- The plate turns with a wafer robot's arm and carries the end block that hangs the reach motor beside the turn axis.
- Datum: turn axis and plate underside; 0° points to the motor.
- An 87 mm pulley below and a 58 mm tube flange above clamp it with six M4 screws, on a 24 mm radius from 0°. The tube's 27.97 mm spigot passes through.
- The end block, 15 x 63 mm, hangs 69.5 mm out. It slides 1.25 mm each way to tension a belt, without skewing. It has M4 threads 15 mm either side of centre and a tongue 9.97 wide, 15 long and 3 high.
- The belt pulls 38 N inward, 21 mm below the plate.
- A 4 mm inductive switch faces the axis from 35.3 mm, 2.5 mm up. It senses aluminium at 0.6 mm. It passes from 72° to 272° and must show roughly which half of the turn the arm is in.
- Clean air; 120 a year.

The plate must hold the motor's block, guide it and trip the switch. At 120 a year I mill it from 5 mm 6061 plate, with all three features cut into its flat shape.

The home cam is a rim of 35 mm radius from 180° to 275°, which passes the switch at 0.3 mm. Only its 180° edge falls within the travel, so the switch's state tells the controller which way to look for it. The 5 mm thickness covers the whole 4 mm sensing face. The plate is 63 mm wide, and at 72° it still misses the switch by 1.5 mm.

Two slots, 4.5 mm wide with 2.5 mm of travel, let the block slide. A 10 mm notch guides its tongue. The notch is 20 mm deep: 15 for the tongue, 1.25 for travel, and the rest for the cutter's 3 mm corner radii.

Beside the notch 53 x 5 mm remains. The belt bends it with 38 x 23.5 = 893 N mm, or 893 / 221 mm³ = 4 MPa.

The part in build123d (millimetres):

```python
"""Carriage top."""

import math
from build123d import *

CLEAR = {2: 2.4, 3: 3.4, 4: 4.5, 5: 5.5, 6: 6.6}
TAKE_UP = 2.5
TUBE_SPIGOT = 28
TURN_SCREW_R = 24
CARRIAGE_R = 31.5
CARRIAGE_END = 77
END_BLOCK = 15
TONGUE, TONGUE_NOTCH = (10, 3), (20, 3)  # wide and high; long, and its corners. The notch keeps the end block straight as it slides
CARRIAGE_TOP = 5
TURN_CAM_R = 35
END_SCREWS = [(CARRIAGE_END - END_BLOCK / 2, s * 15) for s in (-1, 1)]
CAM_FILLET = 2.6
UP = (Align.CENTER, Align.CENTER, Align.MIN)
DOWN = (Align.CENTER, Align.CENTER, Align.MAX)


def ring(radius, count, start=0):
    """Points evenly round a circle."""
    return [polar(radius, start + 360 * k / count) for k in range(count)]


def polar(radius, angle):
    return radius * math.cos(math.radians(angle)), radius * math.sin(math.radians(angle))


def top(z):
    return Plane.XY.offset(z)


def bored(steps, z=0, at=(0, 0)):
    """Cuts a stack of (diameter, height)."""
    for d, height in steps:
        with Locations((*at, z)):
            Cylinder(d / 2, height, align=UP, mode=Mode.SUBTRACT)
        z += height


def holes(face, points, d, depth):
    with Locations(*[face.location * Pos(*p) for p in points]):
        Cylinder(d / 2, depth, align=DOWN, mode=Mode.SUBTRACT)


def sector(radius, start, arc, z=0):
    with BuildSketch(top(z)) as sketch:
        with BuildLine():
            rim = CenterArc((0, 0), radius, start, arc)
            Polyline(rim @ 1, (0, 0), rim @ 0)
        make_face()
    return sketch.sketch


TURN_SCREWS = ring(TURN_SCREW_R, 6)


def carriage_outline():
    with BuildSketch() as outline:
        Circle(CARRIAGE_R)
        Rectangle(CARRIAGE_END, 2 * CARRIAGE_R, align=(Align.MIN, Align.CENTER))
        fillet(outline.vertices().group_by(Axis.X)[-1], 2)
    return outline.sketch


with BuildPart() as plate:
    with BuildSketch() as outline:
        add(carriage_outline())
        add(sector(TURN_CAM_R, 180, 95))  # home cam
        fillet([outline.vertices().sort_by_distance((*polar(CARRIAGE_R, angle), 0))[0] for angle in (180, 275)], CAM_FILLET)
    extrude(amount=CARRIAGE_TOP)
    bored([(TUBE_SPIGOT, CARRIAGE_TOP)])
    holes(top(CARRIAGE_TOP), TURN_SCREWS, CLEAR[4], CARRIAGE_TOP)
    with BuildSketch():  # block, motor plate and motor slide in these to tension the reach belt
        with Locations(*END_SCREWS):
            SlotCenterToCenter(TAKE_UP, CLEAR[4])
        with Locations((CARRIAGE_END, 0)):
            RectangleRounded(2 * TONGUE_NOTCH[0], TONGUE[0], TONGUE_NOTCH[1])
    extrude(amount=CARRIAGE_TOP, mode=Mode.SUBTRACT)

result = plate.part
```
